Under the seat of a visitor wheelchair there is room for a bag of up to 10 kg, and it needs a floor. Datum: middle of that floor, at the top of the two side rails it rests on.

The rails are 25 wide, with their middles at y ±183.5. M4 screws come up through their 3 mm top walls at x -105.75 and 106.25. A flat cross bar, 12 high, closes the space at the front and another at the rear, 257.5 apart; bags slide in over the front one and must not catch. The seat's side frames stand at y ±196. A battery box lies directly below, level with the rails' tops, so nothing may hang down.

Design load 100 N. The chair must stay light, and the part is seen. We make 20 a year.

A bag should slide from the front bar on to the floor without a step, so I make the board 12 thick, as high as the bars. At that thickness plywood weighs about 0.8 kg, where solid aluminium would weigh 3.2.

It is easily strong enough. Between the rails' inner faces it spans 342: 100 N x 342 / 4 = 8,550 N mm on a section modulus of 256 x 12² / 6 = 6,144 mm³, or 1.4 MPa.

I rout it to 256 x 390. That leaves 0.75 to each bar and 1 to each side frame, for paint and welding error. The corners are rounded to 3 and the upper edge to 2, so bags and fingers don't meet a sharp edge.

Four holes from below, 6.1 across and 9.5 deep, take glued M4 inserts. They stop 2.5 short of the top, so the painted face stays whole.

The part in OpenSCAD (millimetres):

```openscad
// Shelf.

$fn = 96;

SIDES = [-1, 1];
TUBE_W = 25;
FRAME_AT = 196;
FRAME_MID = FRAME_AT - TUBE_W / 2;
SILL_T = 12;
SHELF_L = 256;
SHELF_W = 390;
SHELF_X = 5.75;
SHELF_EDGE = 2;
SHELF_CORNER = 3;
SHELF_PILOT = [6.1, 9.5];  // diameter, depth
SHELF_SCREW_X = [-100, 112];
eps = 0.01;

SHELF_HOLES = [for (x = SHELF_SCREW_X, side = SIDES) [x - SHELF_X, side * FRAME_MID]];

// A corner of the shelf, with its top edge rounded.
module corner_post() {
    rotate_extrude()
        polygon(concat(
            [[0, 0], [SHELF_CORNER, 0]],
            [for (i = [0 : 24])
                let (a = i * 90 / 24)
                [SHELF_CORNER - SHELF_EDGE + SHELF_EDGE * cos(a),
                 SILL_T - SHELF_EDGE + SHELF_EDGE * sin(a)]],
            [[0, SILL_T]]
        ));
}

module shelf() {
    difference() {
        hull()
            for (x = SIDES, y = SIDES)
                translate([x * (SHELF_L / 2 - SHELF_CORNER), y * (SHELF_W / 2 - SHELF_CORNER), 0])
                    corner_post();

        // Blind pilot holes from below
        for (at = SHELF_HOLES)
            translate([at[0], at[1], -eps])
                cylinder(h = SHELF_PILOT[1] + eps, d = SHELF_PILOT[0]);
    }
}

shelf();
```
